Two uprights in a bench machine for wafers carry the front of a deck, from which a loaded stage slides out; one may have to take 150 N downward. From the upright's axis and the base plate's top, the deck's underside lies 347 mm up, both plates have an M6 clearance hole on the axis, the cabinet's skin passes 10 mm in front with an M4 screw at 169 mm, and a 3 mm control panel lies 0.2 mm behind that skin from 262 mm up, with M3 screws at 270 and 320 mm. On the inward side, button nuts come within 12.4 mm of the axis, and the right upright alone holds a microswitch there by M3 screws 3.75 mm behind the skin at 188.9 mm and 14.05 mm behind it at 211.1 mm; we need 120 a year.

Strength hardly matters here: 150 N over the weakest section, 20 × 16.8 mm less an M6 hole, or 308 mm², is 0.5 MPa. The joints set the size. A bar 20 mm square reaches the skin 10 mm in front and stays 2.4 mm clear of the button nuts.

I use drawn square bar in 6061 aluminium, so only the ends and one rebate are milled. Each end has an M6 thread 15 mm deep on the axis. The rebate is 3.2 mm deep, which puts the 3 mm panel 0.2 mm behind the skin, and it starts 1 mm below the panel's edge. Two M3 threads in its floor hold the panel, and an M4 thread through the bar takes the cabinet's screw.

Both posts get the two M3 holes for the microswitch. On the left one they face outward and stay empty, but one piece then serves both sides.

CAD program (CadQuery, mm):

```python
"""Post."""

import cadquery as cq

SIDES = (-1, 1)
PITCH = {2: 0.4, 3: 0.5, 4: 0.7, 5: 0.8, 6: 1, 8: 1.25}
DEPTH = 305
SKIN = 1.2
INNER_FRONT = SKIN - DEPTH
FOOT_H = 10
BASE_T = 10
BASE_TOP = FOOT_H + BASE_T
SUB_TOP = 377
SUB_T = 10
SUB_Z = SUB_TOP - SUB_T
POST, POST_X, CABINET_SCREW_Z = 20, 119, 189
POST_Y = INNER_FRONT + POST / 2
PANEL_T = 3
PANEL_GAP = 0.2
PANEL_EAR_Z = 282
PANEL_REBATE = PANEL_T + PANEL_GAP
PANEL_SCREWS = [(s * POST_X, z) for s in SIDES for z in (290, 340)]
INTERLOCK = (27.8, 15.9, 10.3)
INTERLOCK_HOLES = [(s * 11.1, -s * 5.15) for s in SIDES]
INTERLOCK_PLUNGER, INTERLOCK_PRESS = (6.3, 10.75, INTERLOCK[2] / 2), 1.85
CABINET_INTERLOCK = (POST_X - POST / 2 - INTERLOCK[2], INNER_FRONT + INTERLOCK_PLUNGER[1] - INTERLOCK_PRESS, 220)


def bored(face, points, d, depth):
    """Drillings into a face, from its workplane."""
    return face.pushPoints(points).circle(d / 2).extrude(-depth)


def tapped(face, points, m, depth):
    """A blind thread, drilled two pitches deeper."""
    return bored(face, points, m, depth).union(bored(face, points, m - PITCH[m], depth + 2 * PITCH[m]))


front = cq.Workplane("XZ", origin=(0, -POST / 2, 0))
rebate_face = cq.Workplane("XZ", origin=(0, PANEL_REBATE - POST / 2, 0))
left = cq.Workplane("ZY", origin=(-POST / 2, 0, 0))
bottom = cq.Workplane("YX")
top = cq.Workplane("XY", origin=(0, 0, SUB_Z - BASE_TOP))

# the panel's rebate
rebate_z0, rebate_z1 = PANEL_EAR_Z - 1 - BASE_TOP, SUB_Z
rebate = (
    front.moveTo(0, (rebate_z0 + rebate_z1) / 2)
    .rect(2 * POST, rebate_z1 - rebate_z0)
    .extrude(-PANEL_REBATE)
)

post = (
    cq.Workplane("XY")
    .box(POST, POST, SUB_Z - BASE_TOP, centered=(True, True, False))
    .cut(rebate)
    .cut(tapped(rebate_face, [(0, z - BASE_TOP) for x, z in PANEL_SCREWS if x > 0], 3, 8))
    .cut(tapped(bottom, [(0, 0)], 6, 15))
    .cut(tapped(top, [(0, 0)], 6, 15))
    .cut(bored(front, [(0, CABINET_SCREW_Z - BASE_TOP)], 4, POST))
    .cut(
        tapped(
            left,
            [(CABINET_INTERLOCK[2] + u - BASE_TOP, CABINET_INTERLOCK[1] - v - POST_Y) for u, v in INTERLOCK_HOLES],
            3,
            7.5,
        )
    )
)

result = post
```
